We need 4,800 a year of the piece that forms one row of nine wells in an agarose gel, at 9 mm pitch to suit an 8-channel pipette.

It hangs by two ears in a carrier. Measure from the ears' undersides. The body passes down through a slot 1.7 mm wide and 79.5 mm long. The ears lie in a groove 1.7 mm wide and 4 mm deep, closed above by a sliding plate that must not rub on them. The carrier is 101.6 mm wide and runs between rails, so nothing may stick out at its sides.

The gel's tray is 24 mm down, and 1 mm of gel should remain under each well. Gels are 4 to 5 mm thick; a well in the thinner one must hold 20 µl. Agarose comes at 60 °C. Withdrawal pulls about 2 N, and wiping may put 5 N sideways on a tip. Cleaning is with detergent or dilute bleach.

At 4,800 a year one small injection mould pays, and it repeats the 9 mm pitch in every piece. Polycarbonate is tough and stands warm agarose.

The comb is a flat 1.5 mm plate, an even wall that fills and cools evenly, with 0.2 mm of play in the slot. The teeth are 6 mm wide and end 23 mm below the ears, 1 mm over the tray. In a 4 mm gel they form wells of 6 x 1.5 x 3 = 27 µl. The gaps between teeth are 3 mm wide and 10 mm deep, so their round ends stay above the gel. A 5 N push at a tip gives at most 50 / 2.25 = 22 MPa.

The body is 78 mm wide. The ears span 99.6 mm, which leaves 1 mm at each end for the stub of the gate. They are 3.8 mm high, so the plate above clears them by 0.2 mm. Tips and ears have 0.5 mm corner radii.

CAD program (build123d, mm):

```python
"""Comb. Origin between the undersides of its ears; the teeth point to -y."""

from build123d import *

GEL_W = 100
WALL_H = 21
WALL = 5
FLOOR_T = 4
TANK_W = GEL_W + 2 * WALL
PLATE_T, PLAY = 1.5, 0.2  # the comb's thickness, and its play in the slot
BED_Z = FLOOR_T - 1  # the gel's tray, BACKING_T thick, lies on a bed sunk 1 mm into the tank's floor
BACKING_T = 1
RAIL_W = 8
RAIL_H = 11
LEDGE_W = 4
FRAME_Z = WALL_H + RAIL_H
CARRIER_W = TANK_W - 2 * (RAIL_W - LEDGE_W + PLAY)
EAR_GROOVE = 4
TEETH, TOOTH_PITCH = 9, 9  # 8-channel pipette at pitch 9, and one marker well
TOOTH_W, TOOTH_L, TOOTH_GAP = 6, 10, 1
GATE_ROOM = 1  # the stub of the gate, on an ear's end, stays inside the carrier's side
COMB_W, COMB_R, EAR_SPAN, EAR_H = (TEETH - 1) * TOOTH_PITCH + TOOTH_W, 0.5, CARRIER_W - 2 * GATE_ROOM, EAR_GROOVE - PLAY
COMB_H = FRAME_Z - EAR_GROOVE - (BED_Z + BACKING_T + TOOTH_GAP)  # from the ears down

gullet = TOOTH_PITCH - TOOTH_W
with BuildPart() as comb:
    with BuildSketch() as flat:
        Rectangle(EAR_SPAN, EAR_H, align=(Align.CENTER, Align.MIN))
        Rectangle(COMB_W, COMB_H, align=(Align.CENTER, Align.MAX))
        with Locations((0, -COMB_H)), GridLocations(TOOTH_PITCH, 0, TEETH - 1, 1):
            SlotOverall(2 * TOOTH_L, gullet, rotation=90, mode=Mode.SUBTRACT)
        corners = flat.vertices().filter_by(lambda v: abs(v.Y + COMB_H) < 0.01 or v.Y > -0.01)
        fillet(corners, COMB_R)
    extrude(amount=PLATE_T / 2, both=True)

result = comb.part
```
